Each cylinder of a small air clamp is closed at the front by a screwed cap, which is also the piston's rest stop. Measure from the housing's front face. The housing has an M17 x 0.75 thread, full for 2.5 mm, with the tap's lead running to 4 mm. At 4.6 mm a cone begins, 30 degrees to the axis, narrowing from 16.2 to 15.5 mm. The smooth 15.5 mm seat continues to 7.6 mm, but an air slot opens in its roof from 6.8 mm.

The piston must rest 7.1 mm deep. Nothing may stand out of the front face, and the cap is tightened from there. It has to seal 6 bar between 0 and 60 °C in damp air, and come off again for service. We need 2,000 a year.

Air at 6 bar on a 15.5 mm circle pushes with only 113 N, so a short thread is enough and sealing decides the shape. I turn the cap from 303 stainless, which resists damp without plating.

It is 6.9 mm long and sits 0.2 mm below the face, which puts its inner end at 7.1 mm. The thread is 2.75 mm long. Behind it a 16.05 mm neck clears the tap's lead. A matching cone then seats the cap metal to metal, which fixes both its depth and its centre.

Past the cone, a 15.4 mm spigot carries a 13.5 x 1 O-ring in a groove 1.3 mm wide with a 13.9 mm root. The ring has 0.8 mm of room, a 20% squeeze. Two 3 mm holes, 10 mm apart, take a pin wrench. They are blind and end well short of the groove, so they open no leak.

CAD program (OpenSCAD, mm):

```openscad
// Cap. z = 0 is its outer face, 0.2 mm below the housing's front face; z runs into the housing.

$fn = 96;

CAP_DOWN = 0.2;
CAP_EDGE = 0.45;
CAP_THREAD = [17, 0.75];
CAP_DRILL = 4.6;
CAP_WRENCH = [3, 1.6, 10];  // pin holes: diameter, depth, distance
WRENCH_EDGE = 0.1;
SEAT_MOUTH = 16.2;
SEAT_D = 15.5;
LEAD_ANGLE = 30;
CAP_L = 6.9;
CAP_THREAD_L = 2.75;
NECK_D = 16.05;
SPIGOT_D = SEAT_D - 0.1;
SPIGOT_EDGE = 0.1;
CAP_GROOVE_D = SEAT_D - 1.6;
CAP_GROOVE_W = 1.3;
LEAD_SLOPE = tan(LEAD_ANGLE);
CAP_CONE_Z = CAP_DRILL - CAP_DOWN + (SEAT_MOUTH - NECK_D) / 2 / LEAD_SLOPE;
CAP_GROOVE_Z = CAP_DRILL - CAP_DOWN + (SEAT_MOUTH - SPIGOT_D) / 2 / LEAD_SLOPE;
eps = 0.01;

// Length of a drill's point.
function point(d, angle = 140) = d / 2 / tan(angle / 2);

// A blind hole down from z = 0, with its countersink and the drill's point.
module hole(d, depth, sink, angle) {
    rotate_extrude()
        polygon([
            [0, eps],
            [sink / 2, eps],
            [sink / 2, 0],
            [d / 2, -(sink - d) / 2],
            [d / 2, -depth],
            [0, -depth - point(d, angle)]
        ]);
}

// Two pin holes in the face at z = 0.
module wrench_holes(d, depth, distance) {
    for (x = [-distance / 2, distance / 2])
        translate([x, 0, 0])
            rotate([180, 0, 0])
                hole(d, depth, d + 2 * WRENCH_EDGE, 118);
}

module body() {
    thread_r = CAP_THREAD[0] / 2;
    neck_r = NECK_D / 2;
    spigot_r = SPIGOT_D / 2;
    groove_r = CAP_GROOVE_D / 2;

    rotate_extrude()
        polygon([
            [0, 0],
            [thread_r - CAP_EDGE, 0],
            [thread_r, CAP_EDGE],
            [thread_r, CAP_THREAD_L - (thread_r - neck_r)],
            [neck_r, CAP_THREAD_L],  // clears the tap's lead
            [neck_r, CAP_CONE_Z],
            [spigot_r, CAP_GROOVE_Z],  // seat
            [groove_r, CAP_GROOVE_Z],
            [groove_r, CAP_GROOVE_Z + CAP_GROOVE_W],
            [spigot_r, CAP_GROOVE_Z + CAP_GROOVE_W],
            [spigot_r, CAP_L - SPIGOT_EDGE],
            [spigot_r - SPIGOT_EDGE, CAP_L],
            [0, CAP_L]
        ]);
}

difference() {
    body();
    wrench_holes(CAP_WRENCH[0], CAP_WRENCH[1], CAP_WRENCH[2]);
}
```
